- 200,000 a year, one for each right-angle power plug.
- The part carries 120 A from a socket sleeve to a cable at right angles to it, and 3 kA for 20 ms.
- Datum: sleeve axis Y (front negative) crosses cable axis Z (down negative).
- Sleeve: knurled tenon Ø8.54, which ends at y 6.3 in a rim spread outward by 0.5. Its Ø10.4 shoulder has a 118° cone behind it and its front face at y 0.9.
- Cable: 25 mm², class 5, stripped 13 to 14 mm, crimped on site with a hexagon die 9 mm wide.
- Plastic encloses everything above z −30.5. Below that, a rubber seal of bore 9.5 slips over the part.
- Keep clear: a latch pocket in front of y −0.4 and above z −17.6, with at least 1.2 mm of plastic behind it.
- The plastic body is 18.4 wide, its back at y 8.4.

A round barrel and a flat eye at right angles suit a forging, made lying flat in copper ETP with 5° draft and 1.5 mm edge radii. The barrel is then turned and drilled, the eye reamed, and the whole silvered.

- The barrel is Ø9.4 over a Ø7 bore. That is 31 mm² of copper, more than the conductor's 25, and it passes the seal's 9.5 bore.
- The bore is 14 mm deep for the stripped length, with a Ø7.8 flare to gather the strands. It is blind, so plastic cannot enter from above.
- The barrel ends at z −41.5, 11 mm below the plastic, which leaves room for the 9 mm die.
- The palm is 12.5 wide and 5.4 thick, from y 0.9 to 6.3. Below it the front slopes at 45° into the round shank, which keeps copper away from the latch pocket.
- The Ø8.5 eye gives the tenon 0.04 mm of press. A 118° seat takes the sleeve's shoulder, and a countersink at the back takes the spread rim.

The part in build123d (millimetres):

```python
"""Crimp lug."""

from math import radians, tan
from build123d import *

BARREL_D, BARREL_END, BARREL_CHAMFER = 9.4, -41.5, 0.4  # stands 11 free, for a hexagon die 9 wide
BARREL_BORE, BARREL_DEPTH, BARREL_FLARE = 7, 14, 7.8  # 25 mm2 conductor, IEC 60228
PALM_W, PALM_FRONT, PALM_BACK, PALM_FOOT, EYE_D = 12.5, 0.9, 6.3, -18, 8.5
SPOTFACE_D, SPOTFACE_DEPTH, SPOTFACE_CONE = 11, 0.6, 118  # seats the sleeve's shoulder
SHANK_D, SHANK_FOOT, FORGE_DRAFT, FORGE_R, FORGE_STOCK = 11.5, -18.5, 5, 1.5, 1
DRILL_POINT = 140
RIM_FLARE = 0.5


def front_plane(y):
    """Sketch plane at y, with X and Z as its axes; its normal points to the front."""
    return Plane.XZ.offset(-y)


def drill_tip(d):
    return d / 2 / tan(radians(DRILL_POINT / 2))


def seat_depth(d):
    """How far the lug's conical seat lies under the palm's face at this diameter."""
    return SPOTFACE_DEPTH + (SPOTFACE_D - d) / 2 / tan(radians(SPOTFACE_CONE / 2))


def lug_forging():
    """A round shank that slopes into a flat palm behind the latch."""
    r, end, top = SHANK_D / 2, BARREL_END - FORGE_STOCK, PALM_FOOT + SHANK_D / 2
    with BuildPart() as forging:
        with BuildSketch(front_plane(PALM_FRONT)) as palm:
            Circle(PALM_W / 2)
            Rectangle(PALM_W, -PALM_FOOT, align=(Align.CENTER, Align.MAX))
            fillet(palm.vertices().group_by(Axis.Y)[0], 2 * FORGE_R)
        extrude(amount=PALM_FRONT - PALM_BACK, taper=FORGE_DRAFT)
        fillet(forging.faces().sort_by(Axis.Y)[-1].edges(), FORGE_R)
        with BuildSketch(Plane.YZ) as shank:
            Polygon((0, top), (0, end - r * tan(radians(FORGE_DRAFT))), (r, end), (r, top), align=None)
            fillet(shank.vertices().sort_by(Axis.Y)[1], FORGE_R)
        revolve(axis=Axis.Z)
        with BuildSketch(Plane.YZ), Locations((PALM_FRONT, PALM_FOOT)):
            Polygon((0, 0), (0, SHANK_D), (-SHANK_D, SHANK_D), (-SHANK_D, -SHANK_D), align=None)
        extrude(amount=SHANK_D, both=True, mode=Mode.SUBTRACT)
    return forging.part


bore_r, flare_r = BARREL_BORE / 2, BARREL_FLARE / 2
with BuildPart() as lug:
    add(lug_forging())
    split(bisect_by=Plane.XY.offset(BARREL_END))
    with BuildSketch(Plane.XZ), Locations((0, BARREL_END)):
        Polygon((0, 0), (flare_r, 0), (bore_r, flare_r - bore_r), (bore_r, BARREL_DEPTH),
                (0, BARREL_DEPTH + drill_tip(BARREL_BORE)), align=None)
        with Locations((BARREL_D / 2, 0)):
            Rectangle(SHANK_D, SHANK_FOOT - BARREL_END, align=Align.MIN)
    revolve(axis=Axis.Z, mode=Mode.SUBTRACT)
    chamfer(lug.faces().sort_by(Axis.Z)[0].outer_wire().edges(), BARREL_CHAMFER)
    with BuildSketch(), Locations((0, PALM_FRONT)):
        Polygon((0, 0), (SPOTFACE_D / 2, 0), (SPOTFACE_D / 2, SPOTFACE_DEPTH), (0, seat_depth(0)), align=None)
    revolve(axis=Axis.Y, mode=Mode.SUBTRACT)
    with Locations(Plane.ZX.offset(PALM_BACK)):
        CounterSinkHole(EYE_D / 2, EYE_D / 2 + RIM_FLARE, counter_sink_angle=90)

result = lug.part
```
